At the front corners of a breaker's housing, beside the terminal screws, is a recess with a slot leading inside. This insert fills the recess and closes the slot. It is pushed in by hand from the front and must stay there.

Measured from the housing's front face (depth) and top face (down), in mm:
- Recess 13.2 wide: on the front, 0.7 deep and 3.2 down; on the top, 0.9 down and 2.8 deep.
- Slot 5.2 wide, from 1.9 to 3.2 down.
- Inside, the ceiling is 1.8 down as far as a ledge 5.0 deep, which faces inward. Behind the ledge it rises to 1.1 down, and the space is free to 7.3 deep.
- A terminal screw's head passes 3.7 down.
- Outer faces flush with the housing.
- Flame-retardant, as live parts are near.

Yearly need: 800,000.

A push fit by hand with a ledge inside suggests a snap tongue moulded in one with the insert. Unfilled PA6 V0 stands the bending better than a glass-filled grade.

The visible part is an angle 13 wide, 0.7 thick in front and 0.9 on top, with small steps at its lower corners. The tongue is 5 wide and 0.6 thick. Its barb stands 1.3 below the top face, so it has to dip 0.6 to pass the slot's upper edge; there is 0.65 free under it. Over 4.6 mm of length the strain is 1.5 × 0.6 × 0.6 / 4.6² = 2.6 %, for one assembly.

The barb passes the ledge by 0.3, so that draft on the ledge and moulding tolerance can't stop it from snapping. The price is a little play. The mould parts across the middle, with 0.5° draft to each side.

CAD program (OpenSCAD, mm):

```openscad
// Clip, drawn in place in the housing: x from the middle of its width, y inward, z up.
// The housing's front face is at y = -44 and its top face at z = 43, so depth is y + 44 and down is 43 - z.

$fn = 96;

DRAFT = 0.5;
TOP = 43;
SHOULDER = -44;
CLIP_W = 13;
CLIP_Z = 39.8;
CLIP_CATCH = -39;
BARB_ROOM = 0.3;  // past the catch, whose draft takes up to 0.09 of it
CLIP_TONGUE = [-37.3, 40.45, 41.05];  // tip, underside, top
CORNER_R = 0.8;
eps = 0.01;

tip = CLIP_TONGUE[0];
low = CLIP_TONGUE[1];
high = CLIP_TONGUE[2];
barb = CLIP_CATCH + BARB_ROOM;

// Hook outline (y, z) at x, with every side drawn in by d
function hook_section(x, d) = concat(
    [
        [x, SHOULDER + d, CLIP_Z + d],
        [x, -43.3 - d, CLIP_Z + d],
        [x, -43.3 - d, 42.1 + d],
        [x, -41.25 - d, 42.1 + d],
        [x, -41.25 - d, TOP - d]
    ],
    [for (i = [0 : $fn / 4])
        let (a = 90 + i * 360 / $fn)
        [x,
         SHOULDER + CORNER_R + (CORNER_R - d) * cos(a),
         TOP - CORNER_R + (CORNER_R - d) * sin(a)]]
);

// Hook, widest at the middle and drafted towards both ends
module hook() {
    d = CLIP_W / 2 * tan(DRAFT);
    middle = hook_section(0, 0);
    n = len(middle);
    polyhedron(
        points = concat(hook_section(-CLIP_W / 2, d), middle, hook_section(CLIP_W / 2, d)),
        faces = concat(
            [[for (i = [0 : n - 1]) i]],
            [for (s = [0, n], i = [0 : n - 1])
                let (j = (i + 1) % n)
                [s + i, s + n + i, s + n + j, s + j]],
            [[for (i = [n - 1 : -1 : 0]) 2 * n + i]]
        )
    );
}

module tongue() {
    translate([-2.5, 0, 0])
        rotate([90, 0, 90])
            linear_extrude(5)
                polygon([
                    [-43.5, low], [tip, low], [tip, high],
                    [barb + 0.25, 41.7], [barb, 41.7], [barb, high], [-43.5, high]
                ]);
}

difference() {
    hook();
    for (side = [0, 1])  // stepped corners
        mirror([side, 0, 0])
            translate([CLIP_W / 2 - 0.6, -45, CLIP_Z - eps])
                cube([0.6 + eps, 2, 1 + eps]);
}
tongue();  // snap tongue
```
